Two 5 mm steel ropes run side by side round a joint's pulley, 7 mm to each side of its mid-plane, on a 70 mm radius. Each has a swaged button, 13 mm in diameter and 21 long, that lies along the rope in a notch across the rim. The notch's floor is 63 mm from the axis, so the buttons reach out to 76.

Should a rope go slack, its button must stay in the notch, because the other rope then carries the arm and the loose one must not foul it. We need a piece that sees to that without touching either rope. The rim is flat beside the notch, 69 mm from the axis, with M4 threads in the mid-plane 15.5 mm to each side of the notch's middle. Sixty a year.

One small bridge can guard both buttons, since they nearly meet at the mid-plane. Its legs stand between the ropes on the flat rim, and their 8 mm width leaves 0.5 mm to each rope.

The opening underneath is 22.5 mm long for the 21 mm buttons, and its roof is 77 mm from the axis. The buttons' crests come to 76, so in normal running nothing touches.

The roof is 26 mm wide, to cover both crests. A roof as narrow as the legs would cover only 3.5 mm of the button's 13, on the slope 3 mm inside the crest, and would push a slack button sideways as it lifts; the notch is open there, and the groove beside it holds only the lowest 2 mm of the rope, so the button could climb out. Under the wide roof the opening's 2 mm corners come down to about 76.5 over the buttons' ends, so a slack button lifts about 0.5 mm, nothing pushes it aside, and the groove still holds the lowest 1.5 mm of its rope. Beside the legs the roof's underside is 74 mm from the axis, 2 mm clear of the ropes.

The keeper carries no working load, because the ropes' pull holds the buttons down. Aluminium is enough, and I mill the piece from 6061 flat bar, 40 mm long, 26 wide and 11 high, and anodise it. The roof is 3 mm thick over the buttons. Each leg is 8.75 mm long, which leaves 2 mm of wall beside a 4.5 mm screw hole.

CAD program (CadQuery, mm):

```python
"""Button keeper. Bridges the notch between the grooves, so that a slack rope's button stays in it."""

import cadquery as cq

CLEAR = {2: 2.4, 3: 3.4, 4: 4.5, 5: 5.5, 6: 6.6, 8: 9, 10: 11}
ROPE_BUTTON, NOTCH_R = (13, 21), 63  # swaged on each rope; it lies in a notch of the joint's pulley
KEEPER_SEAT, KEEPER_R, KEEPER_T, KEEPER_HOLES = 69, 80, 8, (-15.5, 15.5)
KEEPER_ROOF = (26, 74)  # width, to cover both buttons' crests; its underside over the ropes, from the axis

width, over_ropes = KEEPER_ROOF

keeper = (
    cq.Workplane("XY", origin=(-KEEPER_R, 0, 0))
    .box(KEEPER_R - KEEPER_SEAT, 40, width, centered=(False, True, True))
    .edges("|Z")
    .fillet(1)
)

notch = (
    cq.Workplane("XY")
    .box(2 * (NOTCH_R + ROPE_BUTTON[0] + 1), ROPE_BUTTON[1] + 1.5, width)
    .edges("|Z")
    .fillet(2)
)
keeper = keeper.cut(notch)

for z0, z1 in ((-width / 2, -KEEPER_T / 2), (KEEPER_T / 2, width / 2)):  # room for the ropes beside the legs
    room = cq.Workplane("XY", origin=(-over_ropes, 0, z0)).box(over_ropes, 42, z1 - z0, centered=(False, True, False))
    keeper = keeper.cut(room)

holes = (
    cq.Workplane("YZ", origin=(-KEEPER_R, 0, 0))
    .pushPoints([(y, 0) for y in KEEPER_HOLES])
    .circle(CLEAR[4] / 2)
    .extrude(KEEPER_R - KEEPER_SEAT)
)
keeper = keeper.cut(holes)

result = keeper
```
